Operators sometimes drop M5 screws into the vacuum chamber above our pump, and the rotor below turns at 24,000 rpm. Design the guard that stops them in the inlet.

It drops from above into a 153 mm bore and rests on a ledge that is open to 150 mm. An open spring ring of 1.5 mm wire, 151.5 mm inside, lies on top of it. Between ledge and wire there is 0.6 mm of height. Customers lift the guard out for cleaning once a year.

The guard costs pumping speed. Without one we estimate 580 L/s of nitrogen, and the pump must deliver at least 500 L/s with it in place. It sees high vacuum and a 100 °C bake, and carries its own weight and a dropped screw. One goes into each pump, 300 a year.

Two demands pull against each other: no hole may pass an M5 screw, yet little of the opening may be blocked. The holes are hexagons, 4.5 mm across flats, so a 5 mm shank cannot enter even end-on.

They stand 5 mm apart with their flats facing, which leaves an even web of 0.5 mm. The holed field is then (4.5 / 5)² = 81% open; round 4.5 mm holes at the same pitch would give 73%. The 745 holes have 131 cm² between them, and their 0.5 mm depth turns back some 10% of the gas that enters. They conduct 131 × 0.90 × 11.8 = 1,391 L/s of nitrogen, against 2,085 L/s for the open 150 mm bore. With this screen I estimate 1 / (1/580 + 1/1,391 − 1/2,085) = 509 L/s, which is 9 L/s more than needed, still to be tested.

Holes of 4.3 mm in a 0.6 mm sheet would leave a stouter web of 0.7 mm, but the same sum gives them only 487 L/s, which is 13 L/s too little.

The disc is laser-cut from 0.5 mm stainless 304 sheet, which leaves 0.1 mm of play under the wire. The web is as wide as the sheet is thick, so it can be cut cleanly. Bare stainless stands the bake and yearly cleaning.

At 152.6 mm the disc has 0.2 mm of play all round in its bore and rests on 1.3 mm of ledge. The holes stop at least 2.2 mm from the edge, so the rim is solid where it lies on the ledge.

The model, in CadQuery:

```python
"""Inlet screen."""

from math import cos, hypot, radians, sin
import cadquery as cq

SCREEN_D = 152.6
SCREEN_T = 0.5
MESH_D = 143
MESH_PITCH = 5
MESH_AF = 4.5


def mesh_rows():
    """The middles of the screen's holes, row by row."""
    reach = range(-MESH_D // MESH_PITCH, MESH_D // MESH_PITCH)
    rows = [[((i + j % 2 / 2) * MESH_PITCH, j * MESH_PITCH * sin(radians(60))) for i in reach] for j in reach]
    return [kept for row in rows if (kept := [at for at in row if hypot(*at) < MESH_D / 2])]


hole = cq.Workplane("XY").polygon(6, MESH_AF / cos(radians(30))).rotate((0, 0, 0), (0, 0, 1), 30).val()

result = (
    cq.Workplane("XY")
    .circle(SCREEN_D / 2)
    .pushPoints([at for row in mesh_rows() for at in row])
    .eachpoint(lambda loc: hole.moved(loc))
    .extrude(SCREEN_T, clean=False)
)
```
